Three plugs and a position sensor must sit on the side of a motor and gearbox. Coordinates are (right of the motor axis, behind it, above the output axis), in mm.

- Gearbox cover: flat face at 40.2 left, M4 screws at (behind, above) (-15.5, -23), (-15.5, -47), (24.5, -47).
- Motor: an M3 thread at (-27, -77), with its seat 6 mm inside the cover's face. Where it meets the gearbox, it reaches 39.5 forward and left.
- Sensor plate: seats on a face at -25.5 behind; M3 screws from the front at (right, above) (-57.1, -26.2) and (-57.1, -36.2).
- Plugs on a plane at -0.3, centred at -55 behind, the first facing left, the others right: 9-way D-sub at -62.3, nylon 23.4 x 10 at -96.7, 15-way D-sub at -144.6.
- Each plug is pushed in with 50 N. The sensor's cable needs tying at two points.
- 400 a year.

One folded sheet can reach all four planes, so I cut it by laser from 1.9 mm galvanised steel and make three bends. A leg lies on the cover, a tab turns left for the sensor, and a web crosses in front of the motor to the plug plate. No welding or paint is needed.

The lowest plug decides the stiffness. It hangs 98 mm below the nearest cover screws. A countersunk M3 screw through a 6 mm spacer to the motor cuts that to 68 mm. Below the web, a strip about 20 mm wide stays joined to the plug plate and makes an angle section of it.

A slit parts tab and web, which bend opposite ways. The sensor's screws get clinch nuts, as 1.9 mm is thin for an M3 thread. Two slots take the cable ties.

CAD program (CadQuery, mm):

```python
"""Bracket. x points right and y to the rear from the motor axis; z points up, with the output axis at z = 259."""

import math
import cadquery as cq

OUTPUT_Z = 259
CLEARANCE = {3: 3.4, 4: 4.5, 5: 5.5}
SPACER, COUNTERSINK_3 = (3.2, 6, 6), 6
CLINCH_HOLE = 4.2
REAR_Y = 30
SIDE_X = -35
GASKET_T = 0.4
COVER_T = 4.76
COVER_SCREW_Y, COVER_SCREW_DZ = (-15.5, 24.5), (35, -23, -47)
BRACKET_SCREWS = [(COVER_SCREW_Y[0], COVER_SCREW_DZ[1]), *[(y, COVER_SCREW_DZ[2]) for y in COVER_SCREW_Y]]
COLLAR_Z = (178, 186)
BELT_PITCH = 2
BELT_TEETH = 97
LARGE_TEETH = 48
SMALL_TEETH = 28
BELT_RISE = 4.5
LARGE_R, SMALL_R = (n * BELT_PITCH / (2 * math.pi) for n in (LARGE_TEETH, SMALL_TEETH))
BELT_FREE = BELT_TEETH * BELT_PITCH - math.pi * (LARGE_R + SMALL_R)
BELT_CENTRES = (BELT_FREE + math.sqrt(BELT_FREE**2 - 8 * (LARGE_R - SMALL_R) ** 2)) / 4
SENSOR_X, SENSOR_Z = -BELT_CENTRES * math.cos(math.radians(BELT_RISE)), OUTPUT_Z - BELT_CENTRES * math.sin(math.radians(BELT_RISE))
SENSOR_LEAN = 6
SENSOR_SLOTS = (-21.3, -31.3)
SENSOR_SCREW_AT = 3.6
SENSOR_SCREW_X = SENSOR_X + SENSOR_SCREW_AT * math.cos(math.radians(SENSOR_LEAN)) + SENSOR_SLOTS[0] * math.sin(math.radians(SENSOR_LEAN))
SENSOR_SCREWS = [(SENSOR_SCREW_X, SENSOR_Z + v / math.cos(math.radians(SENSOR_LEAN)) - (SENSOR_SCREW_X - SENSOR_X) * math.tan(math.radians(SENSOR_LEAN))) for v in SENSOR_SLOTS]
SHEET, BEND_R = 1.9, 1.9
LEG_X = SIDE_X - GASKET_T - COVER_T
LEG_REAR_Y, LEG_HEEL_Z, LEG_HOLE = REAR_Y, 204, 4.8
STAY = (LEG_X + SPACER[2], -27, sum(COLLAR_Z) / 2)
TAB_Y, TAB_X, TAB_Z, TAB_CHAMFER, SLIT_Y = -25.5, -67.5, (214.5, 240.5), 5, -20.5
WEB_Y, WEB_Z, STRIP_X = -41, (165, 212.5), -20.5
PANEL_X, PANEL_EDGE_Y, PANEL_BOTTOM_Z, PANEL_CHAMFER = -0.3, -68.5, 91, 4
PLUG_Y, SENSOR_PLUG_Z, BRAKE_PLUG_Z, MOTOR_PLUG_Z = -55, 196.7, 162.3, 114.4
DSUB_9, DSUB_15 = (25, 30.8, 17.7, 9), (33.3, 39.1, 26, 15)  # IEC 60807 shells E and A: screws, flange, shell, contacts
DSUB_CUT = (2.8, 11.4)
DSUB_HOLE = 3.2
NYLON = (23.4, 10)
NYLON_PLAY = 0.3
TIE_LOOP = 3.8
TIE_REACH = 5.7
TIE_SLOT = (3.5, 1.5)
LEG_TIE = (LEG_X - TIE_REACH, -33, WEB_Z[1] - TIE_LOOP)
PANEL_TIE = (PANEL_X - SHEET + TIE_REACH, -66.8, 201.4)


def window(x, y, z, width, height, radius):
    """A cutter through the sheet whose left face is at x: a rounded rectangle, width along y and height along z."""
    return cq.Workplane("YZ", origin=(x, y, z)).rect(width, height).extrude(SHEET).edges("|X").fillet(radius)


def panel_holes(x):
    """The connector plate's openings."""
    holes = window(x, PLUG_Y, BRAKE_PLUG_Z, NYLON[1] + 2 * NYLON_PLAY, NYLON[0] + 2 * NYLON_PLAY, 0.8)
    for (screws, _, shell, _), z in ((DSUB_9, SENSOR_PLUG_Z), (DSUB_15, MOTOR_PLUG_Z)):
        slot = cq.Workplane("YZ", origin=(x, PLUG_Y, z)).slot2D(screws + DSUB_HOLE, DSUB_HOLE, 90).extrude(SHEET)
        holes = holes.union(window(x, PLUG_Y, z, DSUB_CUT[1], shell + DSUB_CUT[0], 2)).union(slot)
    return holes.union(window(x, PANEL_TIE[1] + TIE_LOOP + TIE_SLOT[1] / 2 - 0.3, PANEL_TIE[2], *TIE_SLOT[::-1], 0.4))


def leg_holes(x):
    """The leg's screw holes and its slot for a cable tie."""
    screws = (
        cq.Workplane("YZ", origin=(x, 0, 0))
        .pushPoints([(y, OUTPUT_Z + z) for y, z in BRACKET_SCREWS])
        .circle(LEG_HOLE / 2)
        .extrude(SHEET)
    )
    return screws.union(window(x, LEG_TIE[1], LEG_TIE[2] - TIE_LOOP - TIE_SLOT[1] / 2 + 0.3, *TIE_SLOT, 0.4))


def bent(points, inner, outer, z, height):
    """Bent sheet standing on height z: a polygon whose listed corners are the insides and outsides of its bends."""
    sheet = cq.Workplane("XY", origin=(0, 0, z)).polyline(points).close().extrude(height)
    for corners, radius in ((inner, BEND_R), (outer, BEND_R + SHEET)):
        for k in corners:
            sheet = sheet.edges(cq.selectors.NearestToPointSelector((*points[k], z + height / 2))).fillet(radius)
    return sheet


out, front, left, far = LEG_X - SHEET, WEB_Y - SHEET, PANEL_X - SHEET, 100


def crop(plane, points):
    """A cutter of polygonal section, reaching far to both sides of the plane."""
    return cq.Workplane(plane).polyline(points).close().extrude(far, both=True)


bracket = bent(
    [(LEG_X, LEG_REAR_Y), (LEG_X, WEB_Y), (PANEL_X, WEB_Y), (PANEL_X, PANEL_EDGE_Y), (left, PANEL_EDGE_Y), (left, front), (out, front), (out, LEG_REAR_Y)],
    (1, 5), (2, 6), PANEL_BOTTOM_Z, WEB_Z[1] - PANEL_BOTTOM_Z,
)
tab = bent(
    [(LEG_X, LEG_REAR_Y), (LEG_X, TAB_Y), (TAB_X, TAB_Y), (TAB_X, TAB_Y + SHEET), (out, TAB_Y + SHEET), (out, LEG_REAR_Y)],
    (4,), (1,), TAB_Z[0], TAB_Z[1] - TAB_Z[0],
)
neck = cq.Workplane("XY", origin=(out, SLIT_Y, WEB_Z[1])).box(SHEET, LEG_REAR_Y - SLIT_Y, TAB_Z[0] - WEB_Z[1], centered=False)
bracket = bracket.union(neck).union(tab)

# The web narrows to a strip; the leg's rear corners and the ends of tab and plate are cropped
bracket = bracket.cut(crop("XZ", [(-far, 0), (STRIP_X, 0), (STRIP_X, WEB_Z[0]), (-far, WEB_Z[0])]))
bracket = bracket.cut(crop("XZ", [(TAB_X, TAB_Z[0]), (TAB_X + TAB_CHAMFER, TAB_Z[0]), (TAB_X, TAB_Z[0] + TAB_CHAMFER)]))
for corner in (
    [(TAB_Y, WEB_Z[0]), (LEG_REAR_Y, WEB_Z[0]), (LEG_REAR_Y, LEG_HEEL_Z)],
    [(0, TAB_Z[1]), (LEG_REAR_Y, TAB_Z[1]), (LEG_REAR_Y, TAB_Z[0] + TAB_CHAMFER)],
    *[[(PANEL_EDGE_Y, z), (PANEL_EDGE_Y + PANEL_CHAMFER, z), (PANEL_EDGE_Y, z + way * PANEL_CHAMFER)] for z, way in ((PANEL_BOTTOM_Z, 1), (WEB_Z[1], -1))],
):
    bracket = bracket.cut(crop("YZ", corner))

bracket = bracket.cut(panel_holes(left)).cut(leg_holes(out))
bracket = bracket.cut(
    cq.Workplane("XZ", origin=(0, TAB_Y, 0)).pushPoints(SENSOR_SCREWS).circle(CLINCH_HOLE / 2).extrude(-SHEET)
)
bracket = (
    bracket.copyWorkplane(cq.Workplane("ZY", origin=(out, *STAY[1:])))
    .pushPoints([(0, 0)])
    .cskHole(CLEARANCE[3], COUNTERSINK_3, 90, SHEET)
)

result = bracket
```
